- The part limits how far a robot's turntable can turn. It hangs under the turntable and strikes a fixed rubber ring at both ends of travel.
- Datum: the turntable's axis and underside.
- Turntable: two counterbored holes for M4 screws from above, at radius 98.75 mm and 10° apart, with a 6 mm reamed hole midway between them.
- Rubber ring: 20 mm across, centred at radius 102, from 4 to 16 mm below the underside. The steel foot under it, 16 mm down, must not be struck.
- Room: between the base's wall at radius 90 and the turntable's rim at 107.5.
- At least 330° of free travel is needed between the two contacts.
- Load: the drive can push with 150 N m, so 1.5 kN at the ring. The controller should brake before contact, but the dog must also hold if it fails: the laden arm then hits at full speed, 250° a second, with up to about 860 N m, so 8.4 kN at the ring.
- 300 pieces yearly, indoors.

The ring takes up about 11° of the circle, so 330° of travel leaves at most 18° or so for the dog. I make it 15°, about 26 mm long, between radii 93.5 and 104. That clears the base's wall and stays within the rim.

It is 14.5 mm high. It overlaps the ring by 10.5 mm and stops 1.5 mm short of the steel foot, so only rubber is hit.

C45 flat bar is cheap, takes knocks and holds short threads well. The block is milled in two set-ups, its upright corners are rounded by 1 mm, and it is painted.

A 6 mm dowel, pressed 9 mm deep, carries the push in shear: 1,470 N over 28 mm² is 52 MPa. A hit at full speed brings 8,400 N, or 300 MPa, which could shear a soft dowel, so it must be a hardened one to ISO 8734. The two M4 screws then only hold the dog up against tipping. That hit, 9.25 mm below the turntable, tips with 78 N m and pulls one screw with about 3.5 kN; class 8.8 bears 5.1 kN. Their threads are 10 mm deep and don't break out below.

CAD program (build123d, mm):

```python
"""Stop dog. Meets the rubber ring at both ends of the turntable's travel. Its origin is on the turntable's axis, level with the dog's lower face; the turntable's underside is at z = 14.5."""

import math
from collections import namedtuple
from build123d import *

PX = (1, 0, 0)
NX = (-1, 0, 0)
PY = (0, 1, 0)
NY = (0, -1, 0)
PZ = (0, 0, 1)
ORIGIN = (0, 0, 0)
SEAT_GRIP = 0.02
LEAD_IN = 0.5  # chamfer at a bore's mouth
PITCH = {3: 0.5, 4: 0.7, 5: 0.8, 6: 1, 8: 1, 19: 1}
DRILL_POINT = 140
LARGE_DOWEL = (6, 16)
DOG_SPAN = 15
DOG_R = (93.5, 104)
DOG_H = 14.5
DOG_SCREW_SPAN = 10
DOG_PIN_DEPTH = 9


def plane(at, way):
    """The plane through a point that faces one of the six ways; on upright planes its y is up."""
    return Plane(at, x_dir={PX: PY, NX: NY, PY: NX}.get(tuple(way), PX), z_dir=way)


def polar(r, angle):
    return r * math.cos(math.radians(angle)), r * math.sin(math.radians(angle))


def spots(at, way, points):
    return [plane(at, way).from_local_coords(p) for p in points]


def up(z):
    return 0, 0, z


def polygon(points):
    """A face through (x, y) or (x, y, corner radius) points."""
    turning = sum(a[0] * b[1] - b[0] * a[1] for a, b in zip(points, [*points[1:], points[0]]))
    with BuildSketch() as sketch:
        Polygon(*[p[:2] for p in (points if turning > 0 else points[::-1])], align=None)
        for x, y, r in (p for p in points if len(p) > 2):
            fillet(sketch.vertices().sort_by_distance((x, y, 0))[0], r)
    return sketch.sketch


def pull(sketch, on, length, taper=0, both=False, mode=Mode.ADD):
    """Extrudes a sketch from a plane into the part that is being built; a taper narrows it away from the plane."""
    with BuildPart() as body:
        extrude(sketch, amount=abs(length), taper=taper)
        if both or length < 0:
            mirror(about=Plane.XY, mode=Mode.ADD if both else Mode.REPLACE)
    add(on.location * body.part, mode=mode)


def turn(section, at=ORIGIN, way=PZ, mode=Mode.ADD):
    """Revolves a section (r, z) about the axis through a point."""
    with BuildPart() as body:
        revolve(Plane.XZ * polygon(section), Axis.Z)
    add(plane(at, way).location * body.part, mode=mode)


Holes = namedtuple("Holes", "note points way d depth kind through seat over", defaults=("drill", True, None, 0))
Bore = namedtuple("Bore", "note at way d depth fit lead over", defaults=(False, LEAD_IN, 0))
Pocket = namedtuple("Pocket", "note at way outline depth over", defaults=(0,))


def tapped(note, points, way, screw, depth, through=False, seat=None, over=0):
    return Holes(note, points, way, screw, depth, "tap", through, seat, over)


def reamed(note, points, way, d, depth, through=False, seat=None, over=0):
    return Holes(note, points, way, d, depth, "ream", through, seat, over)


def pilot_hole(holes):
    """Diameter and full depth of the drilled hole."""
    if holes.kind == "tap":
        return holes.d - PITCH[holes.d], holes.depth + 2.5 * PITCH[holes.d] * (not holes.through)
    if holes.kind == "ream":
        return round(holes.d - 0.2, 1), holes.depth + (not holes.through)
    return holes.d, holes.depth


def machine(features):
    """Cuts holes, bores and pockets into the part that is being built."""
    for f in features:
        if isinstance(f, Pocket):
            pull(f.outline, plane(f.at, f.way).offset(f.over), -f.depth - f.over, mode=Mode.SUBTRACT)
        elif isinstance(f, Bore):
            r = f.d / 2
            mouth = [(r, -f.lead), (r + f.lead, 0), (r + f.lead, 0.01)] if f.lead else [(r, f.over)]
            turn([(0, -f.depth), (r, -f.depth), *mouth, (0, mouth[-1][1])], f.at, f.way, Mode.SUBTRACT)
        else:
            drill, deep = pilot_hole(f)
            r, top = f.d / 2, f.over + 0.01
            tip = [(0, -deep - 1), (r, -deep - 1)] if f.through else [(0, -deep - drill / 2 / math.tan(math.radians(DRILL_POINT / 2))), (drill / 2, -deep)]
            step = [(drill / 2, -f.depth), (r, -f.depth)] if drill < f.d and not f.through else []
            mouth = [(r, -f.seat[1]), (f.seat[0] / 2, -f.seat[1]), (f.seat[0] / 2, top)] if f.seat else [(r, top)]
            with BuildPart(mode=Mode.PRIVATE) as tool:
                turn([*tip, *step, *mouth, (0, top)])
            add([plane(p, f.way).location * tool.part for p in f.points], mode=Mode.SUBTRACT)


DOG_PIN = (sum(DOG_R) / 2, 0)
DOG_SCREWS = [polar(DOG_PIN[0], s * DOG_SCREW_SPAN / 2) for s in (-1, 1)]


def dog_outline():
    with BuildSketch() as outline:
        Circle(DOG_R[1])
        Circle(DOG_R[0], mode=Mode.SUBTRACT)
        add(polygon([(0, 0), polar(150, -DOG_SPAN / 2), polar(150, DOG_SPAN / 2)]), mode=Mode.INTERSECT)
        fillet(outline.vertices(), 1)
    return outline.sketch


DOG_WORK = [tapped("dog screws", spots(up(DOG_H), PZ, DOG_SCREWS), PZ, 4, 10),
            reamed("dog pin", [Vector(*DOG_PIN, DOG_H)], PZ, LARGE_DOWEL[0] - SEAT_GRIP, DOG_PIN_DEPTH)]

with BuildPart() as dog:
    extrude(dog_outline(), amount=DOG_H)
    machine(DOG_WORK)

result = dog.part
```
